This shaft carries the last gear of a walking toy's drive and turns both leg cranks at 70 rpm. Measure along it from the gearbox's middle, plus to the left.

- Two identical cranks sit at +10.3 to +14.6 and −10.3 to −14.6. Their bores are 2.94 mm with a flat 1.02 mm from the axis, square to the crank pin. The right one is the left one turned over about the direction its flat faces. The pins must end up half a turn apart.
- A clutch disc with the same bore lies from 7.7 to 10.2 and must stop exactly at 7.7.
- A gear with a 3.12 mm bore turns loosely from 0.9 to 7.6.
- A spring, 5.4 mm outside and 4.2 mm inside, pushes the gear with up to 8 N and needs a seat at −8.6.

Spring, gear and clutch go on from the plus end. Torque reaches 0.05 N m, which puts about 17 N on a crank pin in mid-stride. We need 100,000 a year.

Three things have to be right without adjustment: the angle between the cranks, the clutch's place and the spring's seat. All three can be formed on 3 mm wire, so the shaft is cold headed from C10C steel and nickel plated. Turning it would start from bar as thick as the collar.

It is 29.2 mm long. A collar of 5.6 mm, upset from −9.8 to −8.6, seats the whole end coil of the spring and stays 0.5 mm clear of the right crank.

Both ends have a flat 1.05 mm from the axis, on the same side. As the right crank is turned over, equal flats put the pins half a turn apart. The left flat starts at 7.7, and the full round behind it is the clutch's stop. The right flat runs to −10.2, just past its crank.

The 3 mm round in 2.94 mm bores gives a press fit, and the flats carry the torque. In torsion the round sees only 50/5.3 = 9 MPa. The ends are chamfered 0.25 mm to start the presses.

CAD program (CadQuery, mm):

```python
"""Crank shaft. Flatted under the cranks and the clutch; its collar seats the clutch spring."""

import cadquery as cq

GEAR_FACE = (4.8, 7.6)
CLUTCH_END = 10.2
CLUTCH_SEAT = GEAR_FACE[1] + 0.1
CRANK_SEAT = CLUTCH_END + 0.1
SHAFT_D = 3
SHAFT_END = 14.6
SHAFT_COLLAR = (-9.8, -8.6, 5.6)
SHAFT_FLAT = 1.05  # from the axis: both ends are flatted on one side, which sets the cranks half a turn apart
SHAFT_FLATS = ((-SHAFT_END, 0.1 - CRANK_SEAT), (CLUTCH_SEAT, SHAFT_END))


start, end, d = SHAFT_COLLAR
shaft = (
    cq.Workplane("XY")
    .circle(SHAFT_D / 2)
    .extrude(SHAFT_END, both=True)
    .faces("<Z or >Z")
    .edges()
    .chamfer(0.25)
    .union(cq.Workplane("XY", origin=(0, 0, start)).circle(d / 2).extrude(end - start))
)
for z0, z1 in SHAFT_FLATS:
    shaft = shaft.cut(
        cq.Workplane("XY", origin=(SHAFT_FLAT, 0, z0))
        .box(SHAFT_D - SHAFT_FLAT, 2 * SHAFT_D, z1 - z0, centered=(False, True, False))
    )

result = shaft
```
